Each vehicle has four underwater thrusters, so we need 120 of these a year. The piece keeps a motor dry at 50 m (0.5 MPa), and the propeller draws its water past it through a 78 mm bore.

Distances run back from the open mouth:
- A ring closes the mouth with an 8 mm long spigot of 31.94 mm that carries a 28 x 2 O-ring. Four M3 screws on a 38 mm circle enter 7 mm.
- The ring carries the motor, 30 mm across, which reaches from 8 to 65 mm, with a plug 6 mm longer.
- Behind it lies a coil of slack wire, 25 mm across, ending at 84 mm.
- The lead leaves on the axis through an M10 x 1.5 penetrator, thread 8 mm, with a face seal 13 mm across.
- On two of the four, a hoop 10 mm wide with a 36.06 mm bore grips the piece. Its front must stop at 53 mm.
- A 14 mm zinc disc needs a seat and an M3 thread.

A round pot with one open end has a single large joint to seal. It is turned from 6061 in two chuckings and anodised.

The bore steps down with its contents: 32 mm for the seal, with a tapered lead-in for the O-ring, 30.6 mm for the motor and 26 mm for the coil. Outside it stays slim for the water. Only the mouth swells to 45 mm, to hold the screws, and a cone leads down to 38 mm.

At 53 mm the outside drops to 36 mm, and that shoulder stops the hoop. The wall there is 2.7 mm, so the stress is 0.5 x 36 / (2 x 2.7) = 3.3 MPa.

The last 13 mm are solid round the M10 port. The zinc's blind M3 hole goes into this solid nose, where it can't reach the dry room. A milled flat, 15.5 mm from the axis, seats the disc. Anodising insulates, and zinc protects only metal that it is joined to electrically, so the M3 thread and the 14 mm seat under the disc must be masked and stay bare.

CAD program (FreeCAD, mm):

```python
"""Motor housing."""

import math
import FreeCAD as App
import Part
from FreeCAD import Vector

PITCH = {2: 0.4, 2.5: 0.45, 3: 0.5, 4: 0.7, 5: 0.8, 6: 1.0, 10: 1.5}  # ISO metric coarse
PORT = 10  # M10 x 1.5 penetrator port


def core(m):
    """Tap drill."""
    return round(m - PITCH[m], 2)


def core_depth(m, depth):
    """Depth of the tap drill for a blind thread."""
    return round(depth + 2 * PITCH[m], 1)


def polar(radius, angle):
    return radius * math.cos(math.radians(angle)), radius * math.sin(math.radians(angle))


SEAL_BORE = 32
POD_OD, POD_BARREL, POD_FLANGE, POD_LENGTH, POD_SHOULDER, MOTOR_ROOM, MOTOR_BORE = 36, 38, 45, 100, -53, 70, 30.6
POD_ROUND = 6
COIL_BORE, LEAD_DEPTH = 26, 87  # room in the nose for the coiled tails of the lead
ANODE_Z, ANODE_FLAT, FLAT_START, SMALL_ANODE_TAP = -92, 15.5, -82, 5.5
POD_ANODE = [Vector(ANODE_FLAT, 0, ANODE_Z)]
STRUT_ANGLES = (45, 135, 225, 315)
POD_SCREWS, POD_TAP = [Vector(*polar(19, a), 0) for a in STRUT_ANGLES], 8
POD_OUTSIDE = [(PORT / 2, -POD_LENGTH), (POD_OD / 2, -POD_LENGTH), (POD_OD / 2, POD_SHOULDER), (POD_BARREL / 2, POD_SHOULDER), (POD_BARREL / 2, -20), (POD_FLANGE / 2, -13),
               (POD_FLANGE / 2, -0.5), (POD_FLANGE / 2 - 0.5, 0)]
POD_INSIDE = [(SEAL_BORE / 2 + 0.5, 0), (SEAL_BORE / 2, -1.4), (SEAL_BORE / 2, -8.5), (MOTOR_BORE / 2, -9.2), (MOTOR_BORE / 2, -MOTOR_ROOM), (COIL_BORE / 2, -MOTOR_ROOM), (COIL_BORE / 2, -LEAD_DEPTH)]


def spin(profile):
    """Revolves (radius, z) about z."""
    points = [Vector(r, 0, z) for r, z in profile]
    face = Part.Face(Part.makePolygon(points + points[:1]))
    return face.revolve(Vector(0, 0, 0), Vector(0, 0, 1), 360)


def drill(shape, places, way, d, depth):
    return shape.cut([Part.makeCylinder(d / 2, depth, place, way) for place in places])


def tap(shape, places, way, m, depth):
    """A blind thread and the end of its tap drill."""
    shape = drill(shape, places, way, m, depth)
    return drill(shape, places, way, core(m), core_depth(m, depth))


pod = spin(POD_OUTSIDE + POD_INSIDE + [(PORT / 2, -LEAD_DEPTH)])
nose = [e for e in pod.Edges if isinstance(e.Curve, Part.Circle)
        and abs(e.Curve.Radius - POD_OD / 2) < 1e-4 and abs(e.CenterOfMass.z + POD_LENGTH) < 1e-4]
pod = pod.makeFillet(POD_ROUND, nose)
pod = pod.cut(Part.makeBox(POD_OD - ANODE_FLAT, 2 * POD_OD, FLAT_START + POD_LENGTH, Vector(ANODE_FLAT, -POD_OD, -POD_LENGTH)))
pod = tap(pod, POD_ANODE, Vector(-1, 0, 0), 3, SMALL_ANODE_TAP)
pod = tap(pod, POD_SCREWS, Vector(0, 0, -1), 3, POD_TAP)

result = pod
Part.show(result)
```
